Please draw the bracket that tows a cable chain along with the moving cross beam of a pipetting robot. The beam travels 300 mm front to back; the chain runs beside its right end, under a fixed ledge.

Measure from the beam's right end and back face, and from the top of the chain's end piece. The beam has two M3 threads in its back, 9 and 23 mm inboard of the end and 8 mm up. The chain's end piece has two M3 threads 8 mm apart, centred 26 mm outboard and 47 mm in front of the back face. On the same line, 25 mm in front of the back face, a cable anchor 14 mm wide hangs by one M3 screw and takes the pull off the wires.

The ledge's underside is 16 mm up, and a wall stands 43 mm outboard. The chain weighs 110 g, so it loads the bracket with about 1 N, plus its wires. Room air, 5 to 40 °C. One per machine, 150 a year.

The bracket must get from the back of the beam, round its end, to a chain lying level beside it. One piece of 2 mm steel with a single bend does that: an upright lug on the beam and a level shelf over the chain. It is laser-cut, bent and zinc plated. With about 1 N of chain to carry, 2 mm is ample, and it still holds a thread for the anchor's screw.

The lug is 14 mm high, which leaves 2 mm under the ledge as the beam travels. The shelf is 27 mm wide, clears the wall by 4 mm and reaches 55 mm forward, past the chain's screws at 47 mm.

Only the shelf's width is bent; the lug carries on sideways to the beam's threads. Where the two meet, a notch 6 mm long and 2 mm high ends the bend cleanly, as the sheet would otherwise tear or pull the lug out of flat.

The holes for beam and chain are 3.4 mm, for M3 screws.

CAD program (FreeCAD, mm):

```python
"""Y carrier.

x runs to the right from the beam's middle, so the beam's right end is at x = 275;
y runs up from the top of the chain's end piece, and z forward from the beam's back face.
On the fitted part, UP therefore looks forward and FRONT looks down.
"""

import math

import FreeCAD as App
import Part
from FreeCAD import Vector

RIGHT = Vector(1, 0, 0)
FRONT = Vector(0, -1, 0)
UP = Vector(0, 0, 1)
CLEAR = {2.5: 2.9, 3: 3.4, 4: 4.5, 5: 5.5, 8: 9}


def grid(xs, ys):
    return [(x, y) for x in xs for y in ys]


def pair(half, middle=0):
    return middle - half, middle + half


SHEET = 2
MINI_TOP = 16
CHAIN_H = 15
CHAIN_R = 28
CHAIN_HOLES = grid([10], pair(4))
CHAIN_TOP = 2 * CHAIN_R + CHAIN_H + 1  # underside of a chain's carrier
Y_BEAM_Z = 476
TRAY = (40, 4)
LEDGE_TOP = 100
X_BEAM = (550, 100, 40)
X_BEAM_Y = 92
GANTRY_TOP = Y_BEAM_Z + LEDGE_TOP + MINI_TOP
X_BEAM_Z = GANTRY_TOP - X_BEAM[1]
Y_CHAIN_X, Y_CHAIN = 301, (205, -140, 95)  # fixed end, centre of the loop, moving end
MOVING_ANCHOR = 12
Y_CARRIER_HOLES, Y_CARRIER_Z = grid((252, 266), [68]), Y_BEAM_Z + TRAY[1] + CHAIN_TOP - X_BEAM_Z
Y_CARRIER = (245, 287, 314, 14, 55)  # x of the lug's end, x of the shelf's edges, lug height, shelf length


def above(z, points):
    return [Vector(x, y, z) for x, y in points]


def block(xs, ys, zs):
    sizes = [b - a for a, b in (xs, ys, zs)]
    return Part.makeBox(*sizes, Vector(xs[0], ys[0], zs[0]))


def drill(places, way, d, depth):
    """A bore at each place, in from a face that looks along way."""
    return [Part.makeCylinder(d / 2, depth, p, -way) for p in places]


def folded(x, high, long, radius, thick):
    """The section of a bent sheet at x, from its outer height, its length in front of the lug and its inner bend radius."""
    outer = radius + thick

    def at(y, z):
        return Vector(x, y, z)

    def on_bend(r):
        return at(outer - r * math.sqrt(0.5), radius - r * math.sqrt(0.5))

    edges = [
        Part.LineSegment(at(high, -thick), at(outer, -thick)),
        Part.Arc(at(outer, -thick), on_bend(outer), at(0, radius)),
        Part.LineSegment(at(0, radius), at(0, long)),
        Part.LineSegment(at(0, long), at(thick, long)),
        Part.LineSegment(at(thick, long), at(thick, radius)),
        Part.Arc(at(thick, radius), on_bend(radius), at(outer, 0)),
        Part.LineSegment(at(outer, 0), at(high, 0)),
        Part.LineSegment(at(high, 0), at(high, -thick)),
    ]
    return Part.Face(Part.Wire([e.toShape() for e in edges]))


def shifted(origin, points):
    return [(origin[0] + x, origin[1] + y) for x, y in points]


(end, x0, x1, high, long), chain = Y_CARRIER, X_BEAM_Y + X_BEAM[2] - Y_CHAIN[2]
carrier = folded(x0, high, long, SHEET, SHEET).extrude(RIGHT * (x1 - x0))
carrier = carrier.fuse([
    block((end, x0), (2 * SHEET, high), (-SHEET, 0)),
    block((end, x0 - 6), (SHEET, high), (-SHEET, 0)),
]).removeSplitter()

holes = drill(above(0, shifted((0, -Y_CARRIER_Z), Y_CARRIER_HOLES)), UP, CLEAR[3], SHEET)
holes += drill([Vector(Y_CHAIN_X + x, 0, chain + y) for y, x in CHAIN_HOLES], FRONT, CLEAR[3], SHEET)
holes += drill([Vector(Y_CHAIN_X, 0, chain - MOVING_ANCHOR)], FRONT, 3, SHEET)

result = carrier.cut(holes)
Part.show(result)
```
